This plate carries two part nests at one station of an indexing dial. Take the station's centre as datum, 255 mm from the dial's axis, with X pointing outward. The dial offers 6 mm pin holes at X ±30 and M8 threads at Y ±84. The nests are 62 mm round and sit at Y ±45, each held by a central M5 screw. Two 4 mm hardened pins per nest pass up through it to locate the part. They lie on a 41 mm circle, at 120 and 300 degrees from X. Drills break through on the same circle at 30 and 210 degrees, and their chips must fall on through. Thrust is up to 1.8 kN. The dial ends at a radius of 310 mm. Plates must go back on without realignment. 24 a year.

The plate has to hold pressed pins and come off repeatedly, so it is milled from C45, 80 x 184 x 12 mm. Its outer corners reach a radius of √(295² + 92²) = 309 mm, just inside the dial's edge.

The 184 mm length comes from the row of nests and screws. The nests end at Y ±76, and the M8 heads at ±84 clear them by 1.5 mm.

Two 6 mm holes take a round and a diamond pin, pressed in from below. Recesses of 9 x 1.2 mm hide the pins' collars, so the plate lies flat on the dial. The four nest pins are pressed straight into the plate through its full 12 mm, so one piece ties the part's position to the dial's. Chip holes are 9 mm, well over the drill's size. The M5 threads also go right through.

The model, in CadQuery:

```python
"""Fixture plate."""

from math import cos, radians, sin
import cadquery as cq

NEST_PITCH = 90
HOLE_PITCH, HOLE_ANGLE = 41, 30  # the two threads of a part, and their angle to the dial's radius
CLEAR = {3: 3.4, 4: 4.5, 5: 5.5, 6: 6.6, 8: 9, 10: 11, 12: 13.5}  # ISO 273


def polar(radius, angle):
    return (radius * cos(radians(angle)), radius * sin(radians(angle)))


def circle_of(diameter, count, first=0):
    return [polar(diameter / 2, first + 360 * k / count) for k in range(count)]


FIXTURE_L, FIXTURE_W, FIXTURE_T = 184, 80, 12
FIXTURE_SCREWS = [(0, -84), (0, 84)]
FIXTURE_DOWELS = [(-30, 0), (30, 0)]
NESTS = [(0, -NEST_PITCH / 2), (0, NEST_PITCH / 2)]
PART_HOLES, NEST_PINS = circle_of(HOLE_PITCH, 2, HOLE_ANGLE), circle_of(HOLE_PITCH, 2, HOLE_ANGLE + 90)


def in_both_nests(points):
    return [(x, y + middle) for _, middle in NESTS for x, y in points]


pin_seats = cq.Workplane("XY").pushPoints(FIXTURE_DOWELS).circle((6 + 3) / 2).extrude(1.2)

plate = (
    cq.Workplane("XY")
    .box(FIXTURE_W, FIXTURE_L, FIXTURE_T, centered=(True, True, False))
    .faces(">Z")
    .workplane(origin=(0, 0, 0))
    .pushPoints(FIXTURE_SCREWS)
    .hole(CLEAR[8])
    .pushPoints(FIXTURE_DOWELS)
    .hole(6)
    .pushPoints(NESTS)
    .hole(5)
    .pushPoints(in_both_nests(NEST_PINS))
    .hole(4)
    .pushPoints(in_both_nests(PART_HOLES))
    .hole(9)  # chips fall through
    .cut(pin_seats)
)

result = plate
```
